Flank cover for the right side of a sweeping robot. Coordinates: x to the rear, y outward, z up, from the floor under the axle; the outer face lies at y 375.

- Frame posts end at y 371.8, M6, at (x, z) = (-407, 329), (-407, 145), (-266, 173), (34, 173), (353, 173).
- Joined for good to the ABS nose at y 362, ahead of x 60, with a 2.2 mm ABS strap bonded inside across the seam. Behind that, the opening hood's edge is at y 339.
- Hatch, x -351 to 260, z 266 to 662, seated at y 353; M6 at (-264, 643), (-44, 624), (182, 548), (-246, 283), (-44, 290), (209, 304).
- Twin sonars, 18 mm eyes 26 apart, at (-453, 538), (-462, 362), (-465, 193), (-465, 114), (313, 128). Each sits in a bezel with two M2 screws, the last two with three, in melted-in inserts that take 3 mm holes.
- Fingers reach a dish under the hood: x 77 to 202, z 671 to 734.
- Two foam vent pads, 55 and 39 mm.
- Lower edge at least 80 above the floor.
- A side brush turns under that edge, about x -360, y 330. The top of its 96 mm hub is 97 above the floor. To work, it swings 35 forward and 15 outward, and tips by 4 degrees with its front outer side down.
- 150 a year.

A curved cover about a metre long at 150 a year suits vacuum forming; an injection tool would never be paid off. ABS forms well and bonds to the ABS nose. The wall is 3.2 mm, formed over a tool that shapes the inside, so the faces on the posts and the bond are the accurate ones.

The hatch's recess is 22 mm deep with sloping sides, which the hot sheet can follow. Its floor keeps a rim for six press-in M6 inserts, and the router opens the middle.

Post holes are 8 mm for M6, to take up forming scatter. The edge along the hood stops 3 mm short of it.

The finger notch is formed a little small and routed to size, which makes its rim crisp. The two round pockets, 56 and 40 mm, are separate ABS cups behind routed holes, because the sheet can't give their walls, 1.6 mm at the sides and 2.5 at the floor. They are 28 mm deep, and through the larger one's 60 mm mouth in the tool the sheet would stretch to 1 + 4 x 28 / 60 = 2.9 times its area: 3.2 / 2.9 = 1.1 mm would be left before any routing, and the smaller one would fare no better. The holes have the cups' bores. The front one's rim has a 2.5 mm chamfer and the rear one's a 1.5 mm round, which both stay within the sheet.

The cups are pieces of their own, and this is asked of their designer: milled from 30 mm ABS plate, with those bores and walls, the floor's outer face at y 347, and round the mouth a flange 1.6 thick that reaches 6 mm beyond the bore and is bonded to the panel's inside. The front cup's flange is flat. The rear cup stands half on the slope of the hatch's recess, so its flange follows that slope, and it is made left and right. The cups' floors are opened but for a 6 mm lip that carries the foam.
 The skirt is routed at 84 mm in front and 108 behind, and rises to 114 over the side brush. Swung out, the hub's front passes under the edge at x -435: the edge is 84 + 30 x 70 / 183 = 95 high there and the tipped hub 92, so 3 mm are left.

The part in build123d (millimetres):

```python
"""Right panel."""

import math
from functools import cache
from build123d import *

SIDES = (-1, 1)  # left, right
CROWN = [(-645, 60), (-638, 208), (-627, 468), (-621, 673), (-523, 872), (-254, 891), (85, 861), (367, 744), (459, 543), (493, 221), (494, 60)]
CREASE = [(-617, 60), (-610, 207), (-596, 467), (-585, 660), (-505, 831), (-253, 856), (75, 826), (348, 722), (441, 538), (476, 219), (476, 60)]
FLANK = [(-528, 60), (-524, 206), (-512, 464), (-495, 629), (-452, 741), (-233, 760), (28, 742), (278, 641), (339, 510), (379, 206), (376, 60)]
HALF_WIDTH, CREASE_Y, CREASE_BLEND, SHOULDER_BULGE = 375, 226, 18, 0.11
EDGE_Y, EDGE_RUN = 362, 18  # the rounded edge begins at EDGE_Y and runs out on the flank
WALL = 3.2
GLUE_GAP = 0.15
SKIRT_FRONT, SKIRT_REAR = 84, 108
SKIRT = [(-560, SKIRT_FRONT), (-505, SKIRT_FRONT), (-322, 114), (-212, 88), (67, 86), (126, SKIRT_REAR), (430, SKIRT_REAR)]
HOOD_Y, SEAM, NOSE_END = 339, 3, 60  # the nose runs out at the edge of the grip's notch
HATCH_HOLE = 8
INSERT_D = 9
RECESS = [(-290, 226), (-362, 262), (-387, 330), (-394, 472), (-396, 595), (-378, 664), (-315, 699), (-200, 701), (-72, 688), (60, 662), (178, 617), (252, 548),
          (288, 450), (303, 338), (284, 277), (226, 250)]
SIDE_HATCH = [(-265, 266), (-321, 293), (-341, 360), (-349, 480), (-351, 585), (-338, 639), (-285, 662), (-186, 660), (-58, 646), (60, 622), (162, 583),
              (221, 520), (249, 428), (260, 346), (243, 302), (197, 285)]
SIDE_HATCH_SCREWS = [(-264, 643), (-44, 624), (182, 548), (-246, 283), (-44, 290), (209, 304)]
RECESS_Y = 353
SIDE_HATCH_GAP = 2
POCKETS, POCKET_Y = [(-437, 616, 56), (296, 421, 40)], 347  # x, z, bore; floor. They are separate cups, bonded behind holes of the same bore
POCKET_CHAMFER, POCKET_ROUND, DENT_EDGE = 2.5, 1.5, 3  # the front hole's rim; the round at the rear one; the round at the notch
DENT_DRAFT, DENT_WALL = 1.1, 1.6  # the tool's draft; what the router leaves of the sheet
NOTCH, NOTCH_R = [(58, 790), (77, 699), (179, 664), (262, 724)], 20
SONAR_PITCH = 26
SONAR_HOLE = 19
BEZEL_PILOT = 3
BEZELS = {"Square": (31, -31, ((0, 21), (0, -21))), "Tall": (29, -43, ((0, 20), (0, -28))), "Low": (31, -18, ((0, 23), (-26, -12), (26, -12)))}  # top, bottom, screws
FLANK_SONARS = {"Square": [(-453, 538), (-462, 362)], "Tall": [(-465, 193)], "Low": [(-465, 114), (313, 128)]}
RAIL_Z = 173
HOOP_X = (-407, -40)
HINGE_X = 353
PANEL_SCREWS = [(HOOP_X[0], 329), (HOOP_X[0], 145), (-266, RAIL_Z), (34, RAIL_Z), (HINGE_X, RAIL_Z)]


def arch(polygon, u):
    """The point at u (0 to 1) of the cubic B-spline of a control polygon."""
    spans = len(polygon) - 3
    k = min(max(int(u * spans), 0), spans - 1)
    knot = lambda i: min(max(i - 3, 0), spans) / spans
    d = [complex(*p) for p in polygon[k:k + 4]]
    for r in (1, 2, 3):
        for j in range(3, r - 1, -1):
            share = (u - knot(j + k)) / (knot(j + k + 4 - r) - knot(j + k))
            d[j] = (1 - share) * d[j - 1] + share * d[j]
    return d[3]


def outside(u, y):
    """x + iz of the skin: a crowned band, a blended crease and a shoulder."""
    y, start, width = abs(y), CREASE_Y - CREASE_BLEND, HALF_WIDTH - CREASE_Y
    fall = lambda s: s - SHOULDER_BULGE * s * (1 - s)
    t = min(max((y - start) / (2 * CREASE_BLEND), 0), 1)
    crown = 1 - (1 - (min(y, start) / CREASE_Y) ** 2) * (1 - t) ** 2
    shoulder = fall(max(y - CREASE_Y, CREASE_BLEND) / width) * t * t
    a, b, c = (arch(p, u) for p in (CROWN, CREASE, FLANK))
    return a + (b - a) * crown + (c - b) * shoulder


def slope(u, y):
    """The outward direction in the section, and how fast the skin falls toward +y."""
    along = outside(u + 1e-4, y) - outside(u - 1e-4, y)
    out = 1j * along / abs(along)
    return out, ((outside(u, y - 0.05) - outside(u, y + 0.05)) / out).real * 10


def skin(u, y, depth=0):
    out, fall = slope(u, y) if depth else (0, 0)
    p = outside(u, y) - out * depth * math.hypot(1, fall)
    return Vector(p.real, y, p.imag)


def flank_plane(side, x, z, y=HALF_WIDTH):
    return Plane((x, side * y, z), x_dir=(-side, 0, 0), z_dir=(0, side, 0))


def across(y):
    """A sketch plane with coordinates (x, z) at y; it extrudes toward -y."""
    return Plane.XZ.offset(-y)


def arch_wire(point):
    steps = [k / 32 for k in range(-1, 34)]
    points = [point(u) for u in steps]
    return Wire([Edge.make_spline(points, parameters=steps), Edge.make_line(points[-1], points[0])])


def edge_point(u, t, depth):
    """The rounded edge from the left shoulder (t = 0) to the flank (t = 1)."""
    a, b = outside(u, EDGE_Y), arch(FLANK, u)
    c = b + (b - a) / abs(b - a) * EDGE_RUN
    out, rise = slope(u, EDGE_Y)[0], HALF_WIDTH - EDGE_Y
    lean = math.atan2(-(((b - a) * (1 - t) + (c - b) * t) / out).real, rise * (1 - t))
    p = a * (1 - t) ** 2 + 2 * b * t * (1 - t) + c * t * t - out * depth * math.cos(lean)
    return Vector(p.real, -(HALF_WIDTH - rise * (1 - t) ** 2 - depth * math.sin(lean)), p.imag)


@cache
def flank_body(depth, reach=40):
    """The left end of the skin, from under the hood's edge outward."""
    wires = [arch_wire(lambda u: skin(u, -y, depth)) for y in range(EDGE_Y - reach, EDGE_Y, 8)]
    return Solid.make_loft(wires + [arch_wire(lambda u: edge_point(u, k / 5, depth)) for k in range(6)])


def ring_wire(points):
    closed, span = points + points[:1], len(points) // 8
    return Wire([Edge.make_spline(closed[k:k + span + 1], parameters=list(range(span + 1))) for k in range(0, len(points), span)])


def basin(mouth, floor, place, wall, out, blend=0.5):
    """A formed slope from one ring to another, blended at both ends, as a plug that runs on along out. place(point, share of the depth) lays it out;
    with wall, it is the sheet's inner side."""
    def ring(t):
        a, b = (min(max(v, 0), blend) for v in (t, 1 - t))
        eased = (min(max(t, blend), 1 - blend) - blend / 2 + (a * a - b * b) / (2 * blend)) / (1 - blend)
        return [place(p + (q - p) * t, 0.2 * t + 0.8 * eased) for p, q in zip(mouth, floor)]

    def sheet(t):
        here, before, after = ring(t), ring(t - 0.01), ring(t + 0.01)
        around = [(b - p).normalized() + (p - a).normalized() for a, p, b in zip(here[-1:] + here, here, here[1:] + here)]
        normals = [(b - a).cross(run).normalized() for a, b, run in zip(before, after, around)]
        return [p - n * math.copysign(1, n.dot(out)) * wall for p, n in zip(here, normals)]

    out = Vector(out)
    rings = [sheet(k / 8) for k in range(-1, 10)]
    heights = [p.dot(out) for p in rings[0] + rings[-1]]
    wires = [ring_wire(points) for points in rings]
    lid, foot = (ring_wire([p + out * (height - p.dot(out)) for p in points])
                 for points, height in ((rings[0], max(heights) + 40), (rings[-1], min(heights) - 10)))
    sides = Shell.make_loft([lid, wires[0]], True), Shell.make_loft(wires), Shell.make_loft([wires[-1], foot], True)
    return Solid(Shell([Face(lid), *(face for side in sides for face in side.faces()), Face(foot)]))


def rod(plane, d, start, end):
    """A cylinder along a plane's normal."""
    return Solid.make_cylinder(d / 2, end - start, plane.offset(start))


def drills(holes, depth=WALL):
    return [rod(plane, d, -depth - 3, 3) for plane, d in holes]


def beside(plane, a, b):
    return Plane(plane.from_local_coords((a, b, 0)), x_dir=plane.x_dir, z_dir=plane.z_dir)


def flank_sonars(kind, side):
    return [flank_plane(side, x, z) for x, z in FLANK_SONARS[kind]]


def sonar_holes(kind, planes):
    return [(beside(p, s * SONAR_PITCH / 2, 0), SONAR_HOLE) for p in planes for s in SIDES] + [(beside(p, *at), BEZEL_PILOT) for p in planes
                                                                                               for at in BEZELS[kind][2]]


def notch_outline(grow):
    with BuildSketch() as notch:
        Polygon(*NOTCH, align=None)
        fillet(vertices(), NOTCH_R)
        offset(amount=grow)
    return notch.sketch


def notch_plug(grow, draft):
    widen = lambda y: grow + (y - HOOD_Y - SEAM) * math.tan(math.radians(draft))
    return Solid.make_loft([across(-y) * notch_outline(widen(y)).wire() for y in (CREASE_Y, HALF_WIDTH + 15)], True)


def dish_plan(width, height):
    return (SlotOverall(height, width, rotation=90, mode=Mode.PRIVATE) if height > width else Circle(width / 2, mode=Mode.PRIVATE)).face()


def dish_plug(seat, width, height, depth, draft, radius=0):
    """A round or oval hollow whose mouth has these sizes at the seat."""
    less = 2 * depth * math.tan(math.radians(draft))
    floor = Pos(0, 0, -depth) * dish_plan(width - less, height - less)
    with BuildPart() as plug:
        extrude(floor, depth + 6, taper=-draft)
        if radius:
            fillet(edges().group_by(Axis.Z)[0], radius)
    return (seat * plug.part).solid()


def panel_plugs():
    """The left panel's notch, and the holes in front of its cups."""
    return [notch_plug(0, 0), *(dish_plug(flank_plane(-1, x, z), d, d, HALF_WIDTH - POCKET_Y, 0) for x, z, d in POCKETS)]


def dented(form, plug, radius):
    """A form less the plug, with the rim rounded."""
    before, sides, box, form = form.shell(), plug.shell(), plug.bounding_box(), form.cut(plug).solid()
    back = before.bounding_box().max.Y - 1
    on_rim = lambda p: p.Y < back and all(a < v < b for a, v, b in zip(box.min, p, box.max)) and sides.distance_to(p) + before.distance_to(p) < 0.02
    return form.fillet(radius, [edge for edge in form.edges() if on_rim(edge @ 0.5)])


def faired(points, start, end):
    """A spline through points that leaves and arrives in the directions given."""
    runs = [0]
    for a, b in zip(points, points[1:]):
        runs.append(runs[-1] + math.dist(a, b))
    return Edge.make_spline([Vector(p) for p in points], [Vector(start).normalized(), Vector(end).normalized()], parameters=runs, scale=False)


def alongside(curve, distance):
    """A curve's parallel on its left."""
    steps = [k / 60 for k in range(61)]
    return Edge.make_spline([curve @ t + (curve % t).rotate(Axis.Z, 90) * distance for t in steps], parameters=steps)


def side_curve(points, grow):
    sill = Vector(points[-1]) - Vector(points[0])
    return alongside(faired(points[::-1], sill, sill), -grow)


def side_outline(points, grow=0):
    """A side hatch's or recess's outline: a spline over a straight sill."""
    curve = side_curve(points, grow)
    return Face(Wire([curve, Edge.make_line(curve @ 1, curve @ 0)]))


def side_ring(points, grow):
    curve = side_curve(points, grow)
    return [complex(p.X, p.Y) for p in [curve @ (k / 70) for k in range(70)] + [curve @ 1 + (curve @ 0 - curve @ 1) * k / 10 for k in range(10)]]


@cache
def side_recess(wall):
    """The bevelled recess of the left hatch; with wall, the bulge that it leaves inside."""
    place = lambda p, share: Vector(p.real, (HALF_WIDTH - RECESS_Y) * share - HALF_WIDTH, p.imag)
    return basin(side_ring(RECESS, 3), side_ring(SIDE_HATCH, SIDE_HATCH_GAP), place, wall, (0, -1, 0), 0.25).split(across(wall - RECESS_Y))


def side_holes(side):
    holes = [h for kind in BEZELS for h in sonar_holes(kind, flank_sonars(kind, side))]
    return holes + [(flank_plane(side, *at), HATCH_HOLE) for at in PANEL_SCREWS] + [(flank_plane(side, *at, RECESS_Y), INSERT_D) for at in SIDE_HATCH_SCREWS]


def side_trim():
    """What the router takes from a side panel: all below the skirt, and the hatch's opening."""
    with BuildSketch() as trim:
        Polygon((-300, 305), (222, 328), (190, 510), (40, 592), (-315, 618), align=None)
        fillet(vertices(), 50)
        Polygon((SKIRT[0][0], -60), (SKIRT[-1][0], -60), *SKIRT[::-1], align=None)
        fillet([v for v in vertices() if SKIRT[0][0] < v.X < SKIRT[-1][0] and v.Y < RAIL_Z], 30)
    return trim.sketch


def panel_form(wall, reach=40):
    """The left panel's outside (wall = 0) or its inside, which is the forming tool."""
    form = flank_body(wall, reach).cut(side_recess(wall)).solid()
    if wall:
        return form.cut(notch_plug(DENT_WALL, DENT_DRAFT)).solid()
    (notch, front, rear), (x, z, d) = panel_plugs(), POCKETS[0]
    mouth = dish_plug(flank_plane(-1, x, z), d + 2 * POCKET_CHAMFER, d + 2 * POCKET_CHAMFER, 2 * POCKET_CHAMFER, 45)
    return dented(dented(form, notch, DENT_EDGE), rear, POCKET_ROUND).cut(front.fuse(mouth)).solid()


@cache
def make_left_panel():
    outer, inner = panel_form(0), panel_form(WALL)
    with BuildPart() as panel:
        add(outer)
        split(bisect_by=across(-HOOD_Y - SEAM))
        with BuildSketch(across(-EDGE_Y - GLUE_GAP)):
            with Locations((NOSE_END, 0)):
                Rectangle(700, 900, align=(Align.MAX, Align.MIN))
            add(side_outline(RECESS, 20), mode=Mode.SUBTRACT)
        extrude(amount=40, dir=(0, 1, 0), mode=Mode.SUBTRACT)
        add(inner, mode=Mode.SUBTRACT)
        extrude(Plane.XZ * side_trim(), 400, dir=(0, -1, 0), mode=Mode.SUBTRACT)
        add(drills(side_holes(-1)), mode=Mode.SUBTRACT)
    return panel.part


left = make_left_panel()

with BuildPart() as right:
    add(left)
    mirror(about=Plane.XZ, mode=Mode.REPLACE)

result = right.part
```
